In a brushless motor with a 7 mm stator, one fixed piece has to carry the stator and both shaft bushings and stand on a small circuit board; 240,000 are needed a year. Heights are from the board's top face. The board is 0.8 mm thick and has a plated hole of 2.95 mm. The stator has a 2.84 mm bore, is 2 mm high and sits with its underside at 2.0 mm; the wires beneath it come in to 2.05 mm from the axis. The bushings are 2.01 mm outside and reach 1.3 mm in from each end, with the inner faces of their flanges at -0.8 and +5.2 mm. The rotor's magnets pass the stator at only 0.13 mm, and the peak torque is 1.5 mN m.

With 0.13 mm between magnets and stator, the stator's seat must run true to the bushing bore. A turned piece gives that, because seat and bore are cut in one chucking. Brass C360 cuts cleanly and takes solder, which fixes the tube in the plated hole.

The tube is 6 mm long, 2.8 outside and 2.0 inside. That leaves a 0.4 mm wall, 0.04 mm of glue room in the stator, and 0.01 mm of press on the bushings.

A collar of 3.3 mm does two jobs: its lower face stands on the board and sets the height, and its upper face carries the stator 2 mm higher. At 1.65 mm radius it stays 0.4 mm clear of the wires. The spigot below is 0.8 mm long and ends flush with the board. Small chamfers at both ends of the bore lead the bushings in.

The model, in CadQuery:

```python
"""Bearing tube. z = 0 is the underside of the circuit board, here called the foot: 0.8 below the board's top face.
PAD_TOP, TUBE_TOP and STATOR_Z are counted from a level 2.1 below that underside."""

import cadquery as cq

PAD_TOP = 2.1
FOOT_T = 0.8
TUBE_D, TUBE_BORE, TUBE_TOP, TUBE_CHAMFER = 2.8, 2, 8.1, 0.1
COLLAR_D = 3.3                              # stands on the foot and carries the stator
STATOR_Z = 4.9


def tube_profile():
    """From the foot's underside: spigot, collar, stator seat."""
    r, c, top, seat = TUBE_D / 2, TUBE_CHAMFER, TUBE_TOP - PAD_TOP, STATOR_Z - PAD_TOP
    return [(r - c, 0), (r, c), (r, FOOT_T), (COLLAR_D / 2, FOOT_T), (COLLAR_D / 2, seat), (r, seat), (r, top - c), (r - c, top)]


top, r = TUBE_TOP - PAD_TOP, TUBE_BORE / 2
result = (
    cq.Workplane("XZ")
    .polyline([*tube_profile(), (r + 0.05, top), (r, top - 0.05), (r, 0.05), (r + 0.05, 0)])
    .close()
    .revolve(360, (0, 0, 0), (0, 1, 0))
)
```
